A small solar toy car needs something to hold its panel to the chassis.

1. The panel is 30 × 18 mm, weighs 1.7 g and has a flat back, but for two solder pads with their leads. These pads are 0.4 mm high and lie 4 mm beyond the front end of the table below.
2. Below it is a flat table, 10.5 × 15.5 mm, parallel to the panel's back and 1 mm away.
3. Hard rests near the panel's ends stand 0.2 mm below its back. A thumb on the panel should bring it down on them, and it should then spring back.
4. A child fits the part by hand, without wet glue. It goes on the table first; the panel follows later, after the body is on.
5. 50,000 a year.

The joint has to stick on both faces and give by 0.2 mm, which double-sided foam tape does in one piece. A hard adhesive pad would carry the thumb's load itself and keep the panel off its rests.

The tape is 1 mm thick, to fill the gap. A pad of 10 × 15 mm leaves 0.25 mm of table all round. A child who places it by eye will often overhang the edge, as a turn of 2° alone uses that margin up. But 0.5 mm of overhang along a long side costs only 7.5 mm², or 5% of the bond. Its 150 mm² carries a panel that weighs only 17 mN. The corners have a 0.5 mm radius. A steel-rule die cuts it from strip, and the upper liner stays on until the panel goes down.

CAD program (build123d, mm):

```python
"""Sponge. Foam with two adhesive faces."""

from build123d import *

SPONGE_W, SPONGE_L, SPONGE_T, SPONGE_R = 10, 15, 1, 0.5

with BuildPart() as sponge:
    with BuildSketch():
        RectangleRounded(SPONGE_W, SPONGE_L, SPONGE_R)
    extrude(amount=SPONGE_T)

result = sponge.part
```
